A robot turret needs a side plate that holds a shoulder drive and also stops the arm when it leans too far back. From the shoulder axis: the base is 208 below; walls 154 apart inside and 20 thick end 82 below; a Ø190 barrel joins the outside, and a Ø140 reducer body passes through. A levelling rod swings in the plate's own plane and comes down to 50 above the axis. The stop is a Ø32 peg on an M16 screw, 124 behind and 5 above, standing inward, with up to 14 kN on it. A Ø25 conduit enters 171 below, and a hatch with two M4 screws 30 apart sits 132 below. Yearly quantity: 100.

The levelling rod decides the upper outline. I end the plate 48 above the axis, 2 under the rod's lowest point. The reducer's hole has a radius of 71, so it breaks out through the top and leaves an open cradle. The welded barrel closes the ring and centres the reducer, so the cradle only has to carry it down to the base.

The material is 20 mm S235, laser-cut. At the rear a horn reaches out to the peg. It is rounded at radius 20, which leaves 4 mm of seat round the peg's foot, and its lower edge slopes back to the wall so that the stop's load runs into the full plate. The M16 thread goes right through, 20 deep. Below, the plate narrows to 154 and fits between the walls.

The part in CadQuery (millimetres):

```python
"""Far cheek. x points rearward. Its horn carries the peg that stops the upper arm."""

import cadquery as cq

SHOULDER_Z = 1375
PEDESTAL_TOP = 1068
HOUSING_FLANGE = 26
WAIST_Z = PEDESTAL_TOP + HOUSING_FLANGE
WAIST_OUTPUT_H = 56
STOP_PEG = (32, 44)
TURRET_PILOT = 3
TURRET_T = 20
TURRET_Z = WAIST_Z + WAIST_OUTPUT_H - TURRET_PILOT
TURRET_TOP = TURRET_Z + TURRET_T
CHEEK_R = 97
WALL_TOP = 1293
WALL_X = CHEEK_R - TURRET_T
BACK_STOP_AT, CHEEK_RELIEF = (-124, 5), 48      # the far cheek ends so far above the shoulder, for the level rod to pass
CONDUIT_D = 25
CONDUIT_Z = 1204
HATCH_Z = 1243
HATCH_PITCH = 30
REDUCER_BODY = 140
PITCH = {3: 0.5, 4: 0.7, 5: 0.8, 6: 1, 8: 1.25, 10: 1.5, 12: 1.75, 16: 2, 20: 2.5}


def tapped(plate, size, depth, points):
    """Blind tapped holes; the core hole runs two pitches further."""
    plate = plate.pushPoints(points).hole(size, depth)
    return plate.pushPoints(points).hole(core(size), depth + 2 * PITCH[size])


def core(size):
    return round(size - PITCH[size] + 0.01, 1)


# The shoulder axis is the origin; the crown's corners run from +x over to -x.
foot, step = TURRET_TOP - SHOULDER_Z, WALL_TOP - SHOULDER_Z
(x, z), reach, top = (-BACK_STOP_AT[0], BACK_STOP_AT[1]), STOP_PEG[0] / 2 + 4, CHEEK_RELIEF
horn_root = (CHEEK_R - 12, z + reach + 12)
front = (-CHEEK_R, top - 20)

plate = (
    cq.Workplane("XY")
    .polyline([
        (-WALL_X, foot), (WALL_X, foot), (WALL_X, step), (CHEEK_R, step),
        (x + reach, z - reach), (x + reach, z + reach), horn_root,
        (50, top), (-50, top), front,
        (-CHEEK_R, step), (-WALL_X, step),
    ])
    .close()
    .extrude(TURRET_T)
)
plate = plate.edges("|Z and >X").fillet(reach)
for corner, radius in ((horn_root, 8), (front, 10)):
    plate = (
        plate.edges("|Z")
        .edges(cq.selectors.NearestToPointSelector((*corner, TURRET_T / 2)))
        .fillet(radius)
    )

plate = (
    plate.faces(">Z").workplane(origin=(0, 0, 0))
    .pushPoints([(0, 0)]).hole(REDUCER_BODY + 2)
    .pushPoints([(0, CONDUIT_Z - SHOULDER_Z)]).hole(CONDUIT_D)
    .pushPoints([(0, HATCH_Z - SHOULDER_Z), (x, z)]).hole(16)
)
plate = tapped(plate, 4, 10, [(s * HATCH_PITCH / 2, HATCH_Z - SHOULDER_Z) for s in (-1, 1)])

result = plate
```
